A stainless drip tray slides by hand onto the bed of a laboratory instrument. This piece guides its left side and holds it at home until the user lifts the front. Sizes in mm: x outward from the tray's side wall, y back from the bed's front edge, z up from the bed.

- The tray's wall is straight and 222 long, at home from y 14 to 236. Its rim reaches out to x 8 and hangs down to z 12.
- Inside the rim sits a steel tooth 1.5 thick, at x 5.7 to 7.2. At home it spans y 38.4 to 52.4, with its lower edge at z 7.
- Side play of the tray: 0.6.
- The housing's wall stands at x 10.3.
- Fixing holes for M4 from below: x 5.1, y 80 and 220.
- Entry must forgive a tray held askew. A tray pushed in back to front, its tooth leading, must stop well short of home.
- Wet with solvents; 300 a year.

Steel slides on this piece, wet and without grease, so I mill it from acetal. It is 220 mm long, 9 wide and 11 high, which leaves 1 mm under the tray's rim and 0.7 to the housing's wall. Both M4 threads are cut straight into it.

At the front the guiding face falls back 2.8 mm at 10 degrees, as a lead-in. Behind a 4 mm fence, which keeps the guiding face whole, the top is cut to a ramp 18 mm long. It lifts the tooth by 3 mm onto a 4 mm land, and then the tooth drops into a notch. The notch is 14.8 mm long for the 14 mm tooth, and its floor lies 1 mm below it, so the tray rests on the bed and not on its teeth.

The notch's rear wall rises to the full 11 mm. A reversed tray drops its tooth in there early and stops about 160 mm short.

The model, in FreeCAD:

```python
"""Left guide, about the foot of its guiding face at its front end: x 0.6, y 16, z 0 in the brief. Outward is -x here."""

from math import radians, tan

import FreeCAD as App
import Part
from FreeCAD import Vector

GUIDE = (9, 220, 11)
GUIDE_Y = 16
GUIDE_SCREW_Y = (80, 220)
GUIDE_MOUTH, GUIDE_TAPER, FENCE = 2.8, 10, 4  # lead-in, its angle, and the guiding wall beside the catch
TOOTH_L = 14
TOOTH_PLAY = 0.4
TOOTH_LOW = 7
CATCH, RAMP, LAND, NOTCH_R = 3, 18, 4, 1.5
side = -1


def prism(points, direction):
    return Part.Face(Part.makePolygon(points + points[:1])).extrude(direction)


low, land, notch = TOOTH_LOW - 1, TOOTH_LOW + CATCH, TOOTH_L + 2 * TOOTH_PLAY

outline = [(GUIDE_MOUTH, 0), (GUIDE[0], 0), GUIDE[:2], (0, GUIDE[1]), (0, GUIDE_MOUTH / tan(radians(GUIDE_TAPER)))]
p = prism([Vector(x, y, 0) for x, y in outline], Vector(0, 0, GUIDE[2]))
for y in GUIDE_SCREW_Y:
    p = p.cut(Part.makeCylinder(2, GUIDE[2] + 2, Vector(GUIDE[0] / 2, y - GUIDE_Y, -1)))  # M4

# ramp, land and notch
s = [(0, low), (RAMP, land), (RAMP + LAND, land), (RAMP + LAND, low), (RAMP + LAND + notch, low), (RAMP + LAND + notch, GUIDE[2] + 1), (0, GUIDE[2] + 1)]
catch = prism([Vector(FENCE, y, z) for y, z in s], Vector(GUIDE[0], 0, 0))
corners = [
    e for e in catch.Edges
    if abs(e.CenterOfMass.z - low) < 1e-3 and e.CenterOfMass.y > RAMP and abs(e.Length - GUIDE[0]) < 1e-3
]
p = p.cut(catch.makeFillet(NOTCH_R, corners))

if side < 0:
    p = p.mirror(Vector(0, 0, 0), Vector(1, 0, 0))

result = p
Part.show(result)
```
